A drone's tail is an arch that comes apart in the middle. We need the right shoulder of it. x is from the centre line, y forward, z from the floor.

The arch is level at z 805 over the middle and slopes down at 40 degrees outside, the two lines crossing at x 194. The panel below ends 72 down the slope from that corner. Its section is a symmetrical aerofoil from y -1068 to -1284, 29 thick.

From the panel come a 12 mm spar, which runs 53 into your part near y -1117, and a hinge at y -1220, whose bush of 4.5 x 8 you hold. The left half brings a 16 mm carbon spar at y -1116, reaching x 160, and an 8 mm dowel at y -1205, reaching x 40. Both must slide out. A plate across the joint is screwed down with M4 at x 24, y -1150, 14.8 above the chord plane.

The panel loads the corner with about 45 N.

45 N at 194 from the joint is 8.7 N m, and the 16 mm spar has to hand that over without rattling. So it gets two sockets, one at each end of its 160, 48 long at the joint and 45 at the far end: the couple is 8.7 / 0.1135 = 77 N, little for nylon.

The shape is a bent hollow wing, which suits powder printing in PA12. The skin is 1 thick, the end walls 2, and the corner is rounded at 70 so that the skin has no sharp fold.

A web 12 thick joins the socket of the sloping spar to that of the level one, as they nearly meet in the corner. Thin webs of 1.6 tie spar and dowel sockets to both skins, with holes that let the powder out.

Sliding bores have 0.2 of play. The lock screw's boss stands through the upper skin and takes a heat-set insert, since this screw is undone at every packing.

The part in CadQuery (millimetres):

```python
"""Right tail top. Its origin is on the right boom's axis, 633 right of the centre line and 437 above the floor, so the joint is at x = -633. It is drawn as the left half, then mirrored."""

import math
import cadquery as cq

BOOM_X, BOOM_Z = 633, 437
BOND = 0.1  # epoxy line
FIT = 0.2  # on a tube or dowel in its hole, bonded or sliding
INSERT_D, INSERT_L = 5, 8  # M4 heat-set insert
DOWEL = 8
DOWEL_L = 80
LOCK_PITCH = 48
LOCK_BOSS = 11
SHELL = 1
TAIL_SLOPE, TAIL_Z, TAIL_BEND = 40, 805, 70
TAIL_THICK, TAIL_EDGE = 0.13, 0.6
RUDDER_S, PANEL_S = (30, 500), (121, 500)  # up the slope from the boom's axis; the panel fits the printer
TAIL_ROOT_EDGES, TAIL_TOP_EDGES = (-1016, -1248), (-1068, -1284)
RUDDER_CHORD = 64
TAIL_SPAR, TAIL_SPAR_Y, TAIL_SPAR_U = 12, 106, (-19, 515)  # ahead of and along the hinge
BUSH_D = 4.5
BUSH_L = 8
BUSH_PROUD = 0.7
TAIL_PIN_Y, TAIL_LOCK_Y = -1205, -1150
TOP_SPAR, TOP_SPAR_Y, TOP_SPAR_L, TOP_SOCKET, KNUCKLE = 16, -1116, 320, 45, 12  # across the level top; the web that joins it to the sloping spars
TAIL_LEAD_Y, TAIL_LEAD_D = 60, 11  # hole ahead of the hinge; here it is bored 3 wider and only lets the powder out


def sin(a):
    return math.sin(math.radians(a))


def cos(a):
    return math.cos(math.radians(a))


def ordinate(s, side, thick):
    return side * 5 * thick * (0.2969 * math.sqrt(s) - 0.126 * s - 0.3516 * s ** 2 + 0.2843 * s ** 3 - 0.1036 * s ** 4)


def foil(edges, side, grow, thick, end=None, count=14):
    """(y, z) from the nose to the trailing edge, or to y = end, on the upper (1) or lower (-1) face, grown along its normal."""
    nose, chord = edges[0], edges[0] - edges[1]
    last = 1 if end is None else (nose - end) / chord
    points = [(nose + grow, 0)]
    for k in range(1, count + 1):
        s = last * (1 - cos(90 * k / count))
        slope = (ordinate(s + 1e-5, side, thick) - ordinate(s - 1e-5, side, thick)) / 2e-5
        out = side * grow / math.hypot(1, slope)
        points.append((nose - s * chord + out * slope, ordinate(s, side, thick) * chord + out))
    return points


PANEL = cq.Plane((0, 0, 0), (cos(TAIL_SLOPE), 0, sin(TAIL_SLOPE)), (-sin(TAIL_SLOPE), 0, cos(TAIL_SLOPE)))  # root and panel lie in it: x up the slope, z outward
TAIL_RISE = TAIL_Z - BOOM_Z
TAIL_SWEEP = math.degrees(math.atan2(TAIL_ROOT_EDGES[1] - TAIL_TOP_EDGES[1], PANEL_S[1]))
RUDDER_GAP = 1.2
RUDDER_L = (RUDDER_S[1] - RUDDER_S[0] - 2 * RUDDER_GAP) / cos(TAIL_SWEEP)
TAIL_LOCK_Z = TAIL_RISE + 14.8

HINGE_S = RUDDER_S[0] + RUDDER_GAP
HINGE_Y = TAIL_ROOT_EDGES[1] + (TAIL_TOP_EDGES[1] - TAIL_ROOT_EDGES[1]) * HINGE_S / PANEL_S[1] + RUDDER_CHORD
RUDDER = cq.Plane(
    PANEL.toWorldCoords((HINGE_S, HINGE_Y, 0)),
    PANEL.toWorldCoords((sin(TAIL_SWEEP), cos(TAIL_SWEEP), 0)),
    PANEL.toWorldCoords((cos(TAIL_SWEEP), -sin(TAIL_SWEEP), 0)),
)  # normal along the hinge, x ahead of it


def along_hinge(d, y, u0, u1):
    return cq.Workplane(RUDDER).workplane(offset=u0).center(y, 0).circle(d / 2).extrude(u1 - u0)


def across(d, x, y, length):
    """A cylinder along x, at the height of the level top."""
    return cq.Workplane("YZ", origin=(x, y, TAIL_RISE)).circle(d / 2).extrude(length)


def web(length, y, width):
    """An upright slab from x = 0, centred on y."""
    return cq.Workplane("XY").box(length, width, TAIL_Z, centered=(False, True, False)).translate((0, y, 0))


def tail_top_body(inset=0.0, end=None):
    """The top section carried up the slope, round the corner and across to the middle; end cuts it off so far ahead of the trailing edge."""
    wall = 2 if inset else 0
    bend = TAIL_RISE / sin(TAIL_SLOPE) - TAIL_BEND * math.tan(math.radians(TAIL_SLOPE / 2))
    level_x = PANEL.toWorldCoords((bend, 0, -TAIL_BEND)).x
    cut_off = None if end is None else TAIL_TOP_EDGES[1] + end
    upper, lower = (foil(TAIL_TOP_EDGES, side, TAIL_EDGE - inset, TAIL_THICK, cut_off) for side in (1, -1))
    points = upper[::-1] + lower[1:]

    def section(plane):
        return cq.Workplane(plane).spline(points, parameters=list(range(len(points)))).close()

    def up_slope(s):
        return cq.Plane(PANEL.toWorldCoords((s, 0, 0)), (0, 1, 0), PANEL.xDir)

    slope = section(up_slope(PANEL_S[1] + wall)).extrude(bend - PANEL_S[1] - wall)
    corner = section(up_slope(bend)).revolve(TAIL_SLOPE, (0, -TAIL_BEND), (1, -TAIL_BEND))
    level = section(cq.Plane((level_x, 0, TAIL_RISE), (0, 1, 0), (1, 0, 0))).extrude(BOOM_X - wall - level_x)
    return slope.union(corner).union(level)


def make_left_tail_top():
    lock = cq.Workplane("XY", origin=(BOOM_X - LOCK_PITCH / 2, TAIL_LOCK_Y, TAIL_LOCK_Z))
    spar_end = BOOM_X - TOP_SPAR_L / 2

    room = (
        tail_top_body(SHELL, 14)
        .cut(along_hinge(TAIL_SPAR + 5, TAIL_SPAR_Y, RUDDER_L - 10, TAIL_SPAR_U[1] + 3))
        .cut(along_hinge(BUSH_D + 5, 0, RUDDER_L - 10, RUDDER_L + 14))
        .cut(web(spar_end + TOP_SOCKET, TOP_SPAR_Y, KNUCKLE))
    )
    for x in (spar_end - 3, BOOM_X - TOP_SOCKET - 3):
        room = room.cut(across(TOP_SPAR + 4, x, TOP_SPAR_Y, TOP_SOCKET + 3))
    room = room.cut(across(DOWEL + 5, BOOM_X, TAIL_PIN_Y, -(DOWEL_L / 2 + 4)))
    for y in (TOP_SPAR_Y, TAIL_PIN_Y):
        vent = cq.Workplane("XZ", origin=(BOOM_X - DOWEL_L, y, TAIL_RISE)).circle(4).extrude(2, both=True)
        room = room.cut(web(BOOM_X, y, 1.6).cut(vent))  # web, with a way out for the powder
    room = room.cut(lock.circle((LOCK_BOSS + 1) / 2).extrude(-40))

    return (
        tail_top_body()
        .cut(room)
        .union(lock.circle(LOCK_BOSS / 2).extrude(-4))
        .cut(lock.circle(INSERT_D / 2).extrude(-(INSERT_L + 3)))
        .cut(along_hinge(TAIL_SPAR + FIT, TAIL_SPAR_Y, RUDDER_L - 20, TAIL_SPAR_U[1] + 0.5))
        .cut(along_hinge(BUSH_D + BOND, 0, RUDDER_L - 10, RUDDER_L + RUDDER_GAP - BUSH_PROUD + BUSH_L))
        .cut(along_hinge(TAIL_LEAD_D + 3, TAIL_LEAD_Y, RUDDER_L - 10, RUDDER_L + 14))
        .cut(across(TAIL_LEAD_D + 3, BOOM_X, TAIL_LOCK_Y - 25, -6))
        .cut(across(TOP_SPAR + FIT, BOOM_X, TOP_SPAR_Y, -(TOP_SPAR_L / 2 + 0.5)))
        .cut(across(DOWEL + FIT, BOOM_X, TAIL_PIN_Y, -(DOWEL_L / 2 + 0.5)))
    )


result = make_left_tail_top().mirror("YZ")
```
